- Airtight tub in a cleaning robot that holds an 8 L dust bag under suction of up to 3 kPa.
- Datum: the dust duct's axis and the top of the shelf on which the tub stands.
- Through the floor come the duct at the datum and the blower's inlet 329 behind it. Each has a pipe grommet that needs a 40 mm hole in a wall of 3 to 4 mm.
- Shelf fixing points: 53 behind the datum on the middle line; 285 behind, 36 either side.
- Room: 110 wide between two water tanks, from 40 ahead to 381 behind, and 282 high. The lid is pushed in from above.
- A foam pad on the battery presses up under the floor, 189 behind.
- Fine dust, damp around it. 1,500 a year.

The bag wants all the room there is. The tub is 104 wide, 400 long and 278 high, which leaves 3 mm to each tank and gives about 10 L of room for the 8 L bag.

It is injection moulded in ABS and drawn upward, so the walls lean by 0.7°. Such a depth needs the lean, and it costs 3.4 mm a side at the floor.

Suction sets the wall. I take a side as a plate of 390 × 274 clamped at the floor and both ends; its top edge is only propped by the lid. At 3 kPa and 3.5 mm it sees about 9 MPa, which ABS bears, and draws in by some 6 mm, away from the tanks, and the bag gives way. The same 3.5 mm suits the grommets.

The floor has two 40 mm holes and three of 4.5 for screws. Outside it is rounded by 5 mm along the bottom and inside by less, so dust doesn't pack in the corners.

CAD program (CadQuery, mm):

```python
"""Dust bin, in the robot's coordinates: the brief's datum lies at (0, -123, 308), and +y runs to the rear."""

import math
import cadquery as cq

SHELF_TOP = 308
BOX_Y = (-161, -85)
BOX_MIDDLE = sum(BOX_Y) / 2
DUCT_AT = (0, BOX_MIDDLE)
BIN_W, BIN_Y, BIN_TOP, BIN_WALL, BIN_SCREWS = 104, (-158, 242), 586, 3.5, [(0, -70), (-36, 162), (36, 162)]
DRY_FAN_AT = (0, 206)


def rounded_box(w, h, r):
    return cq.Sketch().rect(w, h).vertices().fillet(r)


def tub(w, h, r, z0, z1, at=(0, 0), draft=0.7):
    """A rounded box, w x h at its top z0, that narrows down to z1."""
    less = (z0 - z1) * math.tan(math.radians(draft))
    bottom = rounded_box(w - 2 * less, h - 2 * less, r - less)
    top = rounded_box(w, h, r).moved(cq.Location((0, 0, z0 - z1)))
    return cq.Workplane("XY", origin=(*at, z1)).placeSketch(bottom, top).loft(ruled=True)


def bin_tub(inset):
    return (
        tub(BIN_W - 2 * inset, BIN_Y[1] - BIN_Y[0] - 2 * inset, 14 - inset, BIN_TOP, SHELF_TOP + inset, (0, sum(BIN_Y) / 2))
        .faces("<Z")
        .edges()
        .fillet(1.5 * BIN_WALL - inset)
    )


def holes(d, places):
    return cq.Workplane("XY", origin=(0, 0, SHELF_TOP)).pushPoints(places).circle(d / 2).extrude(BIN_WALL)


result = (
    bin_tub(0)
    .cut(bin_tub(BIN_WALL))
    .cut(holes(40, [DUCT_AT, DRY_FAN_AT]))
    .cut(holes(4.5, BIN_SCREWS))
)
```
